Eight short legs carry the bed of a laser cutting machine, 1600 a year in all. Measured from the centre of the leg's foot, which stands on a 140 mm square plate 50 mm above the floor, the underside of a 200 mm wide side beam lies 350 mm up and reaches from 60 mm outboard to 140 mm inboard, with its long edges rounded to 12 mm; horizontal members 120 mm square meet the leg's inner face, and its front or rear face or both, between 120 and 240 mm up. On the four end legs a small lug for the covers is welded to the outer face, 135 to 143 mm up; like lugs stand on the frame between the legs, in line with the side beam's outer face. If only half the legs bear, each takes 8 kN downward and 1.4 kN sideways at the floor; the finished frame is heated whole to about 600 °C, with the leg's top closed and one M20 hole, for a levelling screw, in the plate below it.

The leg must join up to five neighbours squarely, so its faces matter more than its strength. A sawn length of 120 x 120 x 6 box tube in S235 gives each 120 mm member a face of its own width, and leaves 10 mm of foot plate all round for a weld. Only the middle 102 mm of that face is flat, as the tube's corners are rounded to 9 mm: a member's two side walls end over them, and the weld there must fill a groove that opens from 0.5 to 9 mm. The leg's outer face lines up with the side beam's, as the lugs need.

Cut to 350 mm, it fills the height with square ends and needs no other shaping. Only its outer wall does not touch the beam: it lies under the beam's rounded edge, and the weld must fill a gap of 1.6 mm at the wall's inside and 12 mm at its outside. Stress is low: 8 kN on about 2700 mm² is 3 MPa, and 1.4 kN acting 170 mm below the horizontal members adds about 2.5 MPa.

In the furnace the air inside must get out. The plate's hole lets it pass while it is open; one 5 mm hole vents the tube even when that one is closed. It is 295 mm up: midway between the horizontal members and the side beam, so no weld covers it.

The model, in CadQuery:

```python
"""Post."""

import cadquery as cq

FRAME_Z = (400, 600)
POST = 120
POST_WALL = 6
LOW_Z = (170, 290)
FOOT_Z = (30, 50)
BREATHER_D = 5  # vents each tube that the welds shut


def tube(size, length, wall):
    """Cold-formed rectangular tube."""
    bore = size - 2 * wall
    outer = cq.Workplane("XY").rect(size, size).extrude(length).edges("|Z").fillet(1.5 * wall)
    inner = cq.Workplane("XY").rect(bore, bore).extrude(length).edges("|Z").fillet(0.5 * wall)
    return outer.cut(inner)


breather = (
    cq.Workplane("XZ", origin=(0, POST / 2, (LOW_Z[1] + FRAME_Z[0]) / 2 - FOOT_Z[1]))
    .circle(BREATHER_D / 2)
    .extrude(2 * POST_WALL)
)

result = tube(POST, FRAME_Z[0] - FOOT_Z[1], POST_WALL).cut(breather)
```
